- Closes the undriven end of a ball screw slider and supports the screw there. 3,000 a year.
- Datum: joint face, mid-plane, machine's mounting face.
- Frame end: 90 wide up to 31, 62 wide up to 53.5; M5 threads at (±37, 9); 3 mm dowels stand out 5 at (±27, 4).
- Bearing 10 x 26 x 8 at (0, 38), 7 of it past the joint. It must be free to slide 1 mm as the screw warms; the screw's tip stands 9.9 past the joint.
- Two stop posts with M4 studs, 7 long, at (±21.5, 26). Together they push it away from the frame with 3.5 kN.
- A dust band ends on it at height 53.5, under a clamp 42 x 8 centred 7.5 from the joint, with M2.5 screws 30 apart.
- The table's end piece passes over it at 55.
- It must not touch the machine, and needs an M4 point for an earth lead.

Ribs, bosses and a bearing pocket in a plate 13 mm thick, 3,000 times a year, make a die casting in A380. Joint face, bearing bore and band seat are milled afterwards.

The outline follows the frame, but its foot stands 0.5 mm off the mounting face and its top stays at 54.5, under the passing table.

The end stop's load decides the inside. A 5 mm rib runs from each post's thread to the boss of the nearest M5 screw, so the 2.5 mm floor isn't left to carry it. The posts lie 25.5 above the foot and the screws 8.5, so each screw sees 1,750 x 25.5 / 8.5 = 5,250 N, or 370 MPa. A class 8.8 screw yields at 640 MPa.

The bearing's bore is 8.5 deep and a recess behind it goes to 11, so the screw can move 1.1 mm outward. One dowel has a round hole and the other a slot pointing at it, which locates the housing without needing an exact distance between the dowels.

CAD program (build123d, mm):

```python
"""Far housing. z = 0 is the joint face."""

import math
from functools import cache
from build123d import *

SCREW_Z = 38
DRAFT_OUT, DRAFT_IN = 1, 2
CAST_WALL, CAST_STOCK, CAST_FILLET = 2.5, 0.5, 0.8
LEAD_IN = 0.5
THREADS = {2.5: (0.45, 2.05, 2.9), 3: (0.5, 2.5, 3.4), 4: (0.7, 3.3, 4.5), 5: (0.8, 4.2, 5.5), 8: (1.25, 6.8, 9)}
DRILL_POINT = 140
DOWEL_D = 3
DOWEL_DEPTH = 5.5
DOWEL_SLOT_L, DOWEL_SLOT_W = 3.5, DOWEL_D + 0.02  # what goes onto a pair of dowels has a slot for the first and a hole for the second
BODY_W = 90
BODY_H = 53.5
UPPER_W, LEDGE_Z = 62, 31
TOP_CHAMFER = 4
LEDGE_CHAMFER = (2, 3.5)
LOWER_PORTS = [(side * 37, 9) for side in (-1, 1)]
BODY_DOWELS = [(side * 27, 4) for side in (-1, 1)]
CLAMP_X = 7.5
CLAMP_PITCH = 30
CLAMP_THREAD = 5
FAR_BEARING = (10, 26, 8)
POSTS = [(side * 21.5, 26) for side in (-1, 1)]
STUD_L = 7
FAR_L, FAR_H, FAR_BEVEL, FAR_BLEND, FAR_SEAT_W = 13, 54.5, 2, 4, 43
FAR_BORE_DEPTH, FAR_RECESS_D, FAR_RECESS_DEPTH = 8.5, 20, 11
FAR_SINK_D, FAR_SINK_DEPTH = 9.3, 5.5
STOP_RIB_T = 5
EARTH_AT = (38, 22)  # M4 for the earth lead
CASE_Z0 = 0.5
EAR_R = 3.5
RIB_T = 2.5
ON_BASE = (Align.CENTER, Align.CENTER, Align.MIN)


def slope(degrees):
    return math.tan(math.radians(degrees))


def both_sides(half):
    """A closed outline from its +X half."""
    return half + [(-x, y) for x, y in reversed(half) if x]


def corners_at(sketch, points):
    return [v for v in sketch.vertices() if any(math.hypot(v.X - x, v.Y - y) < 0.01 for x, y in points)]


def turned(profile):
    """A solid of revolution about Z from (radius, z) points."""
    with BuildPart() as part:
        with BuildSketch(Plane.XZ):
            Polygon(*profile, align=None)
        revolve(axis=Axis.Z)
    return part.part


def drill_depth(size, thread):
    """The tap drill runs three pitches past the thread."""
    return thread + 3 * THREADS[size][0]


@cache
def blind_hole(d, depth, core=None, core_depth=None):
    """A hole from z = 0 downward, with the smaller drilled hole and the drill's point under it."""
    core, core_depth = core or d, core_depth or depth
    step = [(d / 2, -depth), (core / 2, -depth)] if core < d else []
    return turned([(0, 0), (d / 2, 0), *step, (core / 2, -core_depth), (0, -core_depth - core / 2 / slope(DRILL_POINT / 2))])


def tapped_hole(size, thread):
    return blind_hole(size, thread, THREADS[size][1], drill_depth(size, thread))


def dowel_hole(depth=DOWEL_DEPTH, drilled=DOWEL_DEPTH + 1):
    """Reamed only as deep as the dowel goes, so that it can't walk out."""
    return blind_hole(DOWEL_D, depth, DOWEL_D - 0.2, drilled)


def dowel_slot(depth=DOWEL_DEPTH, drilled=DOWEL_DEPTH + 1):
    """It points along X at the other dowel's hole: its flanks clock the piece, and its length takes up the error in their distance."""
    with BuildPart() as part:
        with BuildSketch():
            SlotOverall(DOWEL_SLOT_L, DOWEL_SLOT_W)
        extrude(amount=-depth)
        add(blind_hole(DOWEL_D - 0.2, drilled))
    return part.part


@cache
def seat_bore(d, depth):
    """A flat-bottomed bore from z = 0 downward, with its lead-in."""
    return turned([(0, 0), (d / 2 + LEAD_IN, 0), (d / 2, -LEAD_IN), (d / 2, -depth), (0, -depth)])


def facing(point, direction):
    """A place whose Z points out of a face."""
    return Plane(origin=point, z_dir=direction).location


def drafted(sketch, top, bottom, angle):
    """The sketch at height top, carried down to bottom; it narrows on the way if the angle is positive."""
    with BuildPart() as part:
        extrude(Pos(0, 0, top) * sketch, amount=top - bottom, dir=(0, 0, -1), taper=angle)
    return part.part


def pad(start, end, radius):
    """A round-ended bar from start to end, or a circle if they coincide."""
    run = Vector(end) - Vector(start)
    with BuildSketch() as shape:
        with Locations((Vector(start) + Vector(end)) / 2):
            if run.length:
                SlotCenterToCenter(run.length, 2 * radius, rotation=math.degrees(math.atan2(run.Y, run.X)))
            else:
                Circle(radius)
    return shape.sketch


def blended(room, *floors):
    """A core with the upright corners and the edges of its floors rounded."""
    with BuildPart() as part:
        add(room)
        fillet(part.edges().filter_by(lambda e: abs((e @ 1 - e @ 0).Z) > 1), CAST_FILLET)
        for z in floors:
            fillet(part.edges().filter_by(lambda e: all(abs(p.Z - z) < 0.01 for p in (e @ 0, e @ 0.5, e @ 1))), CAST_FILLET - 0.2)
    return part.part


def pin(at, d, z0, z1):
    """A core pin of diameter d at its tip z0, which widens toward z1."""
    grow = abs(z1 - z0) * slope(DRAFT_IN)
    return Pos(*at) * turned([(0, z0), (d / 2, z0), (d / 2 + grow, z1), (0, z1)])


def far_outline():
    side, upper = BODY_W / 2, UPPER_W / 2
    rise = FAR_H - BODY_H + TOP_CHAMFER
    with BuildSketch() as outline:
        # Its cast foot stands 0.5 mm above the mounting face, so that only the frame bears on the machine
        Polygon(*both_sides([(side, CASE_Z0), (side, LEDGE_Z - LEDGE_CHAMFER[1]), (side - LEDGE_CHAMFER[0] - 1, LEDGE_Z), (upper, LEDGE_Z),
                             (upper, FAR_H - rise), (upper - rise, FAR_H)]), align=None)
        fillet(corners_at(outline, both_sides([(upper, LEDGE_Z)])), FAR_BLEND)
    return outline.sketch


@cache
def far_housing_skin():
    with BuildPart() as part:
        add(drafted(far_outline(), CAST_STOCK, -FAR_L, 1.5 * DRAFT_OUT))
        chamfer(part.edges().group_by(Axis.Z)[0].filter_by(lambda e: e.center().Y > CASE_Z0 + 1), FAR_BEVEL)
        for at in LOWER_PORTS:
            add(pin(at, FAR_SINK_D, FAR_SINK_DEPTH - FAR_L, -FAR_L), mode=Mode.SUBTRACT)
    return part.part


@cache
def far_housing_room():
    """What the die's core forms, from the joint face inward."""
    top, floor, axis = CAST_STOCK, CAST_WALL - FAR_L, (0, SCREW_Z)
    port_r = FAR_SINK_D / 2 + 1.5
    with BuildSketch() as pockets:
        add(far_outline())
        offset(amount=-CAST_WALL, kind=Kind.INTERSECTION)
        pads = [(axis, axis, FAR_BEARING[1] / 2 + CAST_WALL), (axis, (0, 0), RIB_T / 2), *[(at, axis, EAR_R) for at in POSTS],
                (EARTH_AT, (EARTH_AT[0], LEDGE_Z), EAR_R), (EARTH_AT, (BODY_W / 2, EARTH_AT[1]), EAR_R), (EARTH_AT, (BODY_W / 2, LEDGE_Z), EAR_R)]
        for s, port, dowel, post in zip((-1, 1), LOWER_PORTS, BODY_DOWELS, POSTS):
            pads += [(post, (port[0] - s * 2, port[1]), STOP_RIB_T / 2)]  # carries the end stop's load to the screw
            pads += [(port, (port[0], 0), port_r), (port, (s * BODY_W / 2, port[1]), port_r), (port, (s * BODY_W / 2, 0), port_r),
                     (dowel, (dowel[0], 0), EAR_R), (dowel, (port[0], dowel[1]), EAR_R),
                     ((s * CLAMP_PITCH / 2, SCREW_Z + 6), (s * CLAMP_PITCH / 2, FAR_H), 2.5), ((s * CLAMP_PITCH / 3, BODY_H - 4), (0, FAR_H), 4)]
        for start, end, radius in pads:
            add(pad(start, end, radius), mode=Mode.SUBTRACT)
    with BuildPart() as part:
        for face in pockets.faces():
            add(blended(drafted(face, top, floor, DRAFT_IN), floor))
        add(pin(axis, FAR_BEARING[1] - 2.5 * CAST_STOCK, CAST_STOCK - FAR_BORE_DEPTH, top))
        add(pin(axis, FAR_RECESS_D, -FAR_RECESS_DEPTH, top))
        for at in LOWER_PORTS:
            add(pin(at, 4.2, FAR_SINK_DEPTH - FAR_L, top))
        add(pin(EARTH_AT, 2.5, -8, top))
    return part.part


with BuildPart() as part:
    add(far_housing_skin())
    add(far_housing_room(), mode=Mode.SUBTRACT)
    split(bisect_by=Plane.XY, keep=Keep.BOTTOM)
    with Locations((0, SCREW_Z)):
        add(seat_bore(FAR_BEARING[1], FAR_BORE_DEPTH), mode=Mode.SUBTRACT)
    with Locations(*LOWER_PORTS):
        Hole(THREADS[5][2] / 2, FAR_L)
    for at, seat in zip(BODY_DOWELS, (dowel_slot, dowel_hole)):
        with Locations(at):
            add(seat(drilled=FAR_L), mode=Mode.SUBTRACT)
    with Locations(EARTH_AT):
        Hole(4 / 2, FAR_L)
    with Locations(*POSTS):
        add(tapped_hole(4, STUD_L + 1), mode=Mode.SUBTRACT)
    # Seat for the band's end and its clamp
    with Locations(facing((0, BODY_H, -FAR_L / 2), (0, 1, 0))):
        Box(FAR_L + 2, FAR_SEAT_W, 2, align=ON_BASE, mode=Mode.SUBTRACT)
    with Locations(*[facing((s * CLAMP_PITCH / 2, BODY_H, -CLAMP_X), (0, 1, 0)) for s in (-1, 1)]):
        add(tapped_hole(2.5, CLAMP_THREAD), mode=Mode.SUBTRACT)

result = part.part
```
